Two cross beams on a rail cart need a bottom flange that doubles as the shelf for the battery tray. The beam's web is 20 mm thick and 190 mm deep, stands on the flange's centreline, and spans 1,276 mm between girders.

The tray's lip rests on the flange's top and reaches to within 50 mm of the web's middle. Its three hold-down screws, M16, are 72 mm from the web's middle, at the centre and 300 mm to either side. They are worked from above, with no access beneath. The lip's slots forgive a few millimetres along the cart, hardly any across it.

Half the battery's 650 kg rests here, while the payload bends the beam by up to 31 kN m. One flange of each pair also has a motor base welded under its far edge. Build rate: 80 a year.

Flat bar, 200 x 25 mm in S235, needs only a saw cut at 1,276 mm. The 200 mm width puts 100 mm on each side of the web, so the screws, 72 mm out, keep 28 mm to the edge.

With the web the section has I = 36.6e6 mm4, and the payload puts about 50 MPa on the underside. The centre hole takes 16 of the 200 mm, which matters little at that stress.

Nobody can hold a nut below, so the three holes are threaded M16 straight into the bar. Its 25 mm gives just over one and a half diameters of thread.

Welding will pull the beams about, and the slots forgive little across the cart. The holes are therefore drilled and tapped after welding, both flanges from one jig.

CAD program (FreeCAD, mm):

```python
"""Tray flange. Both rows of threads are drilled from one jig once the frame is welded."""

import FreeCAD as App
import Part
from FreeCAD import Vector

girder_x = 750
girder_inside = 200
web_t = 12
web_in = girder_x - girder_inside / 2 - web_t
tray_beam_y = 550
cross_flange_w = 200
cross_flange_t = 25
tray_screw_y = 478
tray_screw_xs = (-300, 0, 300)
tray_flange_holes = [(x, tray_screw_y - tray_beam_y) for x in tray_screw_xs]
length = 2 * web_in
width = cross_flange_w
t = cross_flange_t
holes = tray_flange_holes
hole_d = 16

flat = Part.makeBox(length, width, t, Vector(-length / 2, -width / 2, 0))
for x, y in holes:
    flat = flat.cut(Part.makeCylinder(hole_d / 2, t + 2, Vector(x, y, -1)))

result = flat
Part.show(result)
```
